- Holds the swivel head of a caster together: it clamps a lower ball cup against the mounting plate for good.
- Datum: the plate's seat for the upper end, on the swivel axis.
- Both sheets have 12.2 mm holes. Together they are 7 mm thick (3 + 4).
- Flat seats: 25 mm across on top, 20 mm across underneath.
- The trolley's frame lies 11 mm above the datum and mustn't be touched. Below the cup there is 25 mm of free room.
- The fork turns round this part on balls and doesn't touch it.
- Pull on the cup, 19 mm off the axis: about 1.3 kN at rated load, about 4 kN when the wheel climbs a sill.
- It is never taken apart. Damp surroundings.
- Yearly need: 100,000.

A permanent joint through two sheets calls for a rivet, and at this volume cold heading makes one without chips. C10C is soft enough to head and then to upset at assembly. It is zinc plated before it is set.

The shank is 12 mm, which fits the holes. The off-centre pull pries the cup about the edge of its seat, so the shank takes 4,000 x (19 + 10) / 10 = 11,600 N, or 103 MPa. The head is 20 mm across and 4.2 high, with a small boss 13.5 across and 1.4 higher. That makes 5.6 mm in all, and leaves 5.4 below the frame.

The tail is upset to 20 mm across and 3.5 high, which fills the cup's flat seat. Shear round the shank through that tail is 11,600 / (π x 12 x 3.5) = 88 MPa. The outer edges are rounded by 1 mm.

The model, in CadQuery:

```python
"""Kingpin. As riveted; its origin is under the head."""

import cadquery as cq

SHEET = 3
CUP_T = 4
PIN_D = 12
PIN_HEAD_D, PIN_HEAD_H, PIN_BOSS_D, PIN_BOSS_H, PIN_EDGE = 20, 4.2, 13.5, 1.4, 1
PIN_TAIL_D, PIN_TAIL_H = 20, 3.5
tail = (PIN_TAIL_D, PIN_TAIL_H)

pin = (
    cq.Workplane("XY")
    .circle(PIN_HEAD_D / 2)
    .extrude(PIN_HEAD_H)
    .faces(">Z")
    .edges()
    .fillet(PIN_EDGE)
    .faces(">Z")
    .workplane()
    .circle(PIN_BOSS_D / 2)
    .extrude(PIN_BOSS_H)
    .faces(">Z")
    .edges()
    .fillet(PIN_EDGE)
    .faces("<Z")
    .workplane()
    .circle(PIN_D / 2)
    .extrude(SHEET + CUP_T)
    .faces("<Z")
    .workplane()
    .circle(tail[0] / 2)
    .extrude(tail[1])
    .faces("<Z")
    .edges()
    .fillet(PIN_EDGE)
)

result = pin
```
